The top of an indoor robot's tower needs a lid that keeps dust off the electronics. The tower measures 700 mm across and 610 deep over its wall sheets, whose upright corners are rounded to 14 mm. Just inside them runs a level frame of tubes 40 mm wide, centred 328.5 mm to either side of the middle and 21.5 mm in from the front and rear. Two stick-on antennas, 66 mm across, send their leads down 285 mm left of the middle, at 118 and 517 mm from the rear. Each lead comes in a sleeve just under 8 mm thick. The lid comes off for service; 120 a year.

The frame already gives a flat, level seat on all four sides, so the lid can be one flat sheet. I cut it by laser from 1.5 mm DC01. Folded edges would add bends and overhang the walls. Instead the outline is exactly 700 x 610 mm with 14 mm corners, flush with the wall sheets below.

Eight screw holes lie over the tubes' middles, two to each side, 300 mm apart. They are 6.5 mm for M5 screws, because a welded frame never holds its threads to a tenth, and the play lets the lid be lined up with the walls.

The antennas need only an 8 mm hole each for their leads. Their own bodies cover the holes, so no further seal is cut into the sheet.

The part in CadQuery (millimetres):

```python
"""Roof."""

import math
import cadquery as cq

WIDTH = 700
TOWER = 610
HALF = WIDTH / 2
SKIN = 1.5
CORNER = 14
RAIL_W = 40
RING_X, RING_Y = HALF - SKIN - RAIL_W, TOWER / 2 - SKIN - RAIL_W  # inner faces of the rails, from the tower's middle
ROOF_SCREWS = (-150, 150)
FRAME_HOLE = 6.5  # in the skins, with play for the welded frame
ANTENNA = ((-300, 100), (-300, 535))

ANTENNA_LEAD = 23
ROOF_HOLES = [
    *((i * (RING_X + RAIL_W / 2), TOWER / 2 + u) for i in (-1, 1) for u in ROOF_SCREWS),
    *((x, TOWER / 2 + k * (RING_Y + RAIL_W / 2)) for k in (-1, 1) for x in ROOF_SCREWS),
]
ANTENNAS = [(x, y, math.radians(math.copysign(50, TOWER / 2 - y))) for x, y in ANTENNA]

roof = (
    cq.Workplane("XY", origin=(0, 0, -SKIN))
    .box(WIDTH, TOWER, SKIN, centered=(True, False, False))
    .edges("|Z")
    .fillet(CORNER)
    .faces(">Z")
    .workplane(origin=(0, 0, 0))
    .pushPoints(ROOF_HOLES)
    .hole(FRAME_HOLE)
    .pushPoints([(x + ANTENNA_LEAD * math.cos(a), y + ANTENNA_LEAD * math.sin(a)) for x, y, a in ANTENNAS])
    .hole(8)
)

result = roof
```
